Two of these tie the foot of a hollow arm together, and a safety rope is looped round one of them. The cheeks are 2 mm thick and 47 mm apart inside, with 7.3 mm holes in line. Outside each cheek, after a 0.4 mm gap, stands a 3 mm flange through which an M4 x 12 screw enters. If the unit falls, the 2 mm rope pulls with 1,450 N across the spacer, anywhere along it, and the spacer must keep hold of both cheeks even when the screws are missing. The arm is used indoors; 3,000 spacers are needed a year.

Holding without screws means the spacer has to sit in the cheeks themselves. Each end therefore has a 7 mm spigot, 1.8 long. It stops 0.2 short of the cheek's outer face, so the screw clamps the sheet and not the spacer's end.

The worst pull is at mid-span. On a 10 mm bar, 1,450 × 47/4 over 98 mm³ gives 173 MPa; 6061-T6 yields at 276. With the rope right at one end, the spigot's ring of 26 mm² carries 56 MPa in shear.

The body is 47 long, so its shoulders set the cheeks' distance. Each end is tapped M4 for 10 mm, and the screw uses about 8.4. The drill stops at 13, which keeps the middle 20 mm and more solid where bending is greatest.

All of it is round on one axis, so it is turned from bright bar. Edges are chamfered 0.4.

CAD program (CadQuery, mm):

```python
"""Foot spacer."""

from math import radians, tan
import cadquery as cq

sheet = 2
foot_d, foot_edge, foot_thread, foot_drill = 10, 0.4, 10, 13
foot_spigot_d = 7
foot_spigot_l = 1.8
arm_w = 51
arm_in = arm_w / 2 - sheet
foot_end = arm_in + foot_spigot_l

spacer = cq.Workplane("XY").cylinder(2 * arm_in, foot_d / 2).edges("%CIRCLE").chamfer(foot_edge)
spigot = cq.Workplane("XY").cylinder(2 * foot_end, foot_spigot_d / 2).edges("%CIRCLE").chamfer(foot_edge)

floor, core = foot_end - foot_drill, 3.3 / 2
bore = (
    cq.Workplane("XZ")
    .polyline([
        (0, foot_end), (0, floor - core / tan(radians(59))), (core, floor), (core, foot_end - foot_thread),
        (2, foot_end - foot_thread), (2, foot_end),
    ])
    .close()
    .revolve(360, (0, 0), (0, 1))
)

result = spacer.union(spigot).cut(bore).cut(bore.mirror("XY"))
```
